This is the right-hand outer cover of a low driverless tugger, over a steel body side 810 mm long that runs from 25 to 260 mm above the floor. All positions are from that side's front end and the floor. M5 threads lie at 80/45, 25/246, 470/246, 790/246 and 790/160 mm, and two 14 mm screw heads stand proud at 130 and 190 mm, 237.5 mm up. A 180 mm wheel turns at 265/90 and rises up to 7 mm. A main switch with a 56 mm round handle stands out at 560/115, and must stay usable with the cover on. The cover comes off for access to fuses behind it. Forty are made in a year.

The body side carries the loads, so the cover can be thin: a flat laser-cut sheet of DC01, 2 mm thick and painted. It follows that side, 810 x 235 mm. Five 5.5 mm holes take the M5 screws, and two 16 mm holes let it lie flat round the screw heads.

The wheel's arch has a 97 mm radius about a point 100 mm above the floor, 10 mm over the axle. That leaves 7 mm beside the wheel and 17 above it, of which the wheel's rise uses 7. The arch is open below, so the cover comes off without touching the wheel. For the switch there is a 62 mm hole, 3 mm clear of the handle all round: the cover is drawn straight off over it and the switch stays in place.

The model, in CadQuery:

```python
"""Switch skin. On the right side; it comes off over the main switch's handle.

x runs rearward, with the side's front end at x = -760; y is the height above the floor, and z = 0 is the outer face."""

import cadquery as cq

TUG_X0 = -760
TUG_X1 = 50
TUG_Z0 = 25
TUG_Z1 = 260
SKIN_T = 2
AXLE_X = -495
ARCH_R, ARCH_Z = 97, 100
SKIN_SCREWS = [(-680, 45), (-735, 246), (-290, 246), (30, 246), (30, 160)]
TOW_X = -600
BRIDGE_Z = 230
BRIDGE_T = 15
BRIDGE_SCREWS = 60
MAIN_AT = (-200, 197)
MAIN_KNOB = 56
MAIN_KNOB_Z = 115
SIDES = (-1, 1)  # left or front first
CLEAR = {3: 3.4, 4: 4.5, 5: 5.5, 6: 6.6, 8: 9, 10: 11}


def bridge_holes():
    return [(TOW_X + e * BRIDGE_SCREWS / 2, BRIDGE_Z + BRIDGE_T / 2) for e in SIDES]


def make_side_skin():
    return (
        cq.Workplane("XY")
        .moveTo(TUG_X0, TUG_Z0)
        .lineTo(AXLE_X - ARCH_R, TUG_Z0)
        .lineTo(AXLE_X - ARCH_R, ARCH_Z)
        .threePointArc((AXLE_X, ARCH_Z + ARCH_R), (AXLE_X + ARCH_R, ARCH_Z))
        .lineTo(AXLE_X + ARCH_R, TUG_Z0)
        .lineTo(TUG_X1, TUG_Z0)
        .lineTo(TUG_X1, TUG_Z1)
        .lineTo(TUG_X0, TUG_Z1)
        .close()
        .extrude(SKIN_T)
        .faces(">Z")
        .workplane(origin=(0, 0, 0))
        .pushPoints(SKIN_SCREWS)
        .hole(CLEAR[5])
        .pushPoints(bridge_holes())
        .hole(16)
    )


result = (
    make_side_skin()
    .pushPoints([(MAIN_AT[0], MAIN_KNOB_Z)])
    .hole(MAIN_KNOB + 6)
)
```
